- Keeps a toothed rubber track from walking off the end of its wheel.
- Datum: the wheel's end face, on its axis; plus outward.
- Wheel: aluminium, 106.4 mm across, with six solid ribs at 42 mm radius that can be tapped.
- Track: its edge runs 0.5 mm inside the end face. Its teeth reach in to 50.7 mm radius, and the back of its body lies at 58 mm.
- A fixed bearing housing, 60 mm across, passes through the middle.
- A fixed side plate stands at +4 mm, and the wheel floats 0.2 mm endwise either way.
- The ground lies 67 mm below the axis.
- Side rubbing from skid turns, with grit. 8,000 needed yearly.

A plain ring does this, and 8,000 a year of one round shape repay a blanking tool. Mild steel blanks cleanly and stands the rubbing better than the aluminium wheel would; zinc plating keeps off rust.

The outside is 122 mm across, so the rim rises 3 mm past the back of the track's body. That still leaves 6 mm to the ground, which a larger ring would use up. The bore of 64 mm clears the housing by 2 mm all round.

Thickness comes from the 4 mm to the side plate: 3 mm leaves 1 mm, or 0.8 when the wheel has floated outward. No screw head may stand proud in that gap, so six M4 holes at 42 mm radius are countersunk 2.2 mm deep, with a land of about 0.8 mm under each head.

The part in build123d (millimetres):

```python
"""Flange."""

from build123d import *

SPOKES = 6
RECESS_D = 64
FLANGE_D = 122
FLANGE_T = 3
FLANGE_SCREW_R = 42
CLEARANCE = {3: 3.4, 4: 4.5, 5: 5.5, 6: 6.6, 8: 9}
SUNK_HEAD = 2.24  # ISO 10642


def sunk_hole(size):
    CounterSinkHole(CLEARANCE[size] / 2, SUNK_HEAD * size / 2, counter_sink_angle=90)


with BuildPart() as flange:
    with BuildSketch():
        Circle(FLANGE_D / 2)
        Circle(RECESS_D / 2, mode=Mode.SUBTRACT)
    extrude(amount=FLANGE_T)
    with Locations((0, 0, FLANGE_T)), PolarLocations(FLANGE_SCREW_R, SPOKES):
        sunk_hole(4)

result = flange.part
```
